A cart's side skirt is a thin aluminium sheet, 1.52 mm, held on upright hangers. At the middle hanger it takes the most knocks from shoes and other trolleys, and we want it stiffened there from the outside, in a colour that warns people. One on each side of the cart, 6 a year.

Datum: the floor and the hanger's centre line. The hanger is 30 mm wide. The skirt reaches from 57 to 270 mm up. A foam strip 8 mm thick covers its lowest 36 mm, up to 93 mm. Three M6 button screws on the centre line, at 78, 120 and 240 mm, hold the skirt. The lowest sits in a hole in the foam; the upper two should hold this part too. Nothing limits it to the sides. It must leave no edge above the skirt and no sharp corner, and will be washed down with the cart.

A flat plate under the skirt's own screws does the job without new fixings. I use the skirt's sheet, 1.52 mm 5052-H32, so the two together are 3.04 mm thick at the hanger, and no second metal sits wet against the first.

The plate is 80 mm wide, 25 mm beyond the hanger on each side. A knock beside the hanger then meets double sheet, not the skirt's bend line at the hanger's edge. It starts 94 mm up, 1 mm above the foam strip, and ends level with the skirt at 270 mm, so it is 176 mm high.

Corners are rounded to 4 mm. The two holes are 6.6 mm, the normal clearance for M6. It is cut by laser and powder-coated in yellow, which warns people and stands washing.

CAD program (FreeCAD, mm):

```python
"""Skirt joint. The cover plate over the middle hanger, drawn lying flat: x = 0 is the hanger's centre line, and y is the height above the floor."""

import FreeCAD as App
import Part
from FreeCAD import Vector

T15 = 1.52
CLEAR = {3: 3.4, 3.5: 4, 4: 4.5, 4.2: 4.8, 4.8: 5.5, 5: 5.5, 6: 6.6, 8: 9}  # clearance holes
SKIRT_Z = (57, 270)
SKIRT_SCREW_Z = (120, 240)
SKIRT_STRIP = 36
SKIRT_JOINT_L = 80

y0 = SKIRT_Z[0] + SKIRT_STRIP + 1
plate = Part.makeBox(SKIRT_JOINT_L, SKIRT_Z[1] - y0, T15, Vector(-SKIRT_JOINT_L / 2, y0, 0))
corners = [e for e in plate.Edges if e.BoundBox.ZLength > T15 / 2]
plate = plate.makeFillet(4, corners)

holes = [Part.makeCylinder(CLEAR[6] / 2, T15 + 2, Vector(0, z, -1)) for z in SKIRT_SCREW_Z]

result = plate.cut(holes)
Part.show(result)
```
